A user has to take a metal block out of a heater while it is at 120 °C. Please design the hand tool for this; one goes with each heater, 3,000 a year.

The block has an M4 hole, 9 mm deep, in its top face. The hole lies 15.5 mm off the block's centre, in a 9.3 mm web between two rows of glass vials, which stand 25 mm above that face. The block is 51 mm high and weighs 0.6 kg, or about 0.8 kg with full vials. The tool is screwed in by hand, lifts the block straight up by 60 mm or more and is screwed out again. One finger should be enough to carry it, well away from the hot vials. It lies on a laboratory bench and gets wiped with ethanol.

A single 4 mm rod does the whole job: M4 thread can be cut on it directly, and it passes between the vials. Stainless 304 stands the ethanol and conducts heat poorly for a metal.

The thread is 6 mm long, so it runs out before the rod reaches the bottom of the 9 mm hole. The straight shank is 120 mm, which leaves about 90 mm between the vials' tops and the eye.

The eye is a triangle with a straight bar across the top, where a finger pulls in line with the shank. It also gives the grip for turning. All three bends have a radius of 8 mm, so one bending tool makes them.

The eye is left open, without a weld. The highest stress is at the thread's core, 13 mm off the load's line: 8 x 13 / 3.04 = 34 MPa, far below yield. A 0.5 mm chamfer helps the thread to start.

The part in CadQuery (millimetres):

```python
"""Block lifter. Screws into a block, to carry it hot: a rod with a thread at one end and an eye at the other."""

import math
import cadquery as cq

LIFT_D = 4
LIFTER_SHANK = 120
EYE_R, EYE_ANGLE, EYE_SIDE, EYE_GAP = 8, 45, 24, 2
EYE_BAR = 2 * (EYE_SIDE * math.sin(math.radians(EYE_ANGLE)) + EYE_R * (1 - 2 * math.cos(math.radians(EYE_ANGLE))))
LIFTER_BENDS = [(EYE_ANGLE, EYE_SIDE), (-90 - EYE_ANGLE, EYE_BAR), (-90 - EYE_ANGLE, EYE_SIDE - EYE_GAP)]  # each with the straight after it

path = cq.Workplane("XY").lineTo(LIFTER_SHANK, 0)
heading = 0
for angle, length in LIFTER_BENDS:
    chord = 2 * EYE_R * math.sin(math.radians(abs(angle) / 2))
    direction = math.radians(heading + angle / 2)
    heading += angle
    path = path.tangentArcPoint((chord * math.cos(direction), chord * math.sin(direction))).polarLine(length, heading)

lifter = (
    cq.Workplane("YZ")
    .circle(LIFT_D / 2)
    .sweep(path.wire())
    .faces("<X")
    .edges()
    .chamfer(0.5)
)

result = lifter
```
